Our vehicle backs onto a charger, and two copper contacts at its tail take 30 A at 48 V. This block holds and insulates them; 200 a year.

It stands on two milled aluminium pads with M5 threads 96 mm apart. Datum is the midpoint between the threads, at pad height. The contacts are 40 mm wide, 30 mm high and 6 mm thick, centred 26 mm either side and 30 mm up, with their back faces 10 mm to the rear of the thread line. Each is held by an M6 screw through its middle, inside a copper sleeve of 11.8 mm that carries the current forward to a cable terminal. A flange at the sleeve's front end, 16 mm across and 2 mm thick, catches on the block's front face, so the contact can't be pulled out. The sleeve's length up to the flange will be set to suit your block. Forward of the thread line there is 30 mm of room, and terminal, washer and nut need 11 mm of that. The charger's spring fingers push and rub on the contacts, which must not twist. They can get warm.

The block must insulate, stay stiff when warm and take screw pressure. Phenolic laminate does that and comes as thick sheet, so it is sawn to 24 × 116 × 58 mm and milled, with no mould.

Each contact lies in a pocket 2 mm deep with 0.3 mm of room all round, which stops it turning on its single screw. Between the contacts 12 mm remains, most of it solid laminate.

Behind each pocket a 12 mm hole passes the 11.8 mm sleeve. The laminate is 22 mm thick there, and a slightly longer sleeve lets the screw clamp metal only, so the joint can't loosen as the laminate creeps.

Two 5.5 mm holes run down the full 58 mm for long M5 screws into the pads. They pass 7 mm behind the pocket floors.

The part in CadQuery (millimetres):

```python
"""Charge block."""

import cadquery as cq

SIDES = (-1, 1)  # near, far
CLEAR = {3: 3.4, 4: 4.5, 5: 5.5, 6: 6.6, 8: 9, 10: 11}
HEM_Z = 62
CHARGE_Z = 92
CHARGE_SCREW = 48
CHARGE_BLOCK, CONTACT, CONTACT_Y, CONTACT_SINK = (24, 116, 58), (40, 30, 6), 26, 2
CONTACT_BORE = 12


def contact_places():
    """The floors of the charge block's pockets."""
    floor = cq.Workplane("YZ", origin=(CHARGE_BLOCK[0] / 2 - CONTACT_SINK, 0, CHARGE_Z - HEM_Z))
    return floor.pushPoints([(s * CONTACT_Y, 0) for s in SIDES])


def contact_pockets():
    return (
        contact_places()
        .rect(CONTACT[0] + 0.6, CONTACT[1] + 0.6)
        .extrude(CONTACT_SINK)
        .edges("|X")
        .fillet(4.3)
    )


block = (
    cq.Workplane("XY")
    .box(*CHARGE_BLOCK, centered=(True, True, False))
    .faces(">Z")
    .workplane(origin=(0, 0, 0))
    .pushPoints([(0, s * CHARGE_SCREW) for s in SIDES])
    .hole(CLEAR[5])
    .cut(contact_pockets())  # keep the contacts from turning
    .cut(contact_places().circle(CONTACT_BORE / 2).extrude(-CHARGE_BLOCK[0]))
)

result = block
```
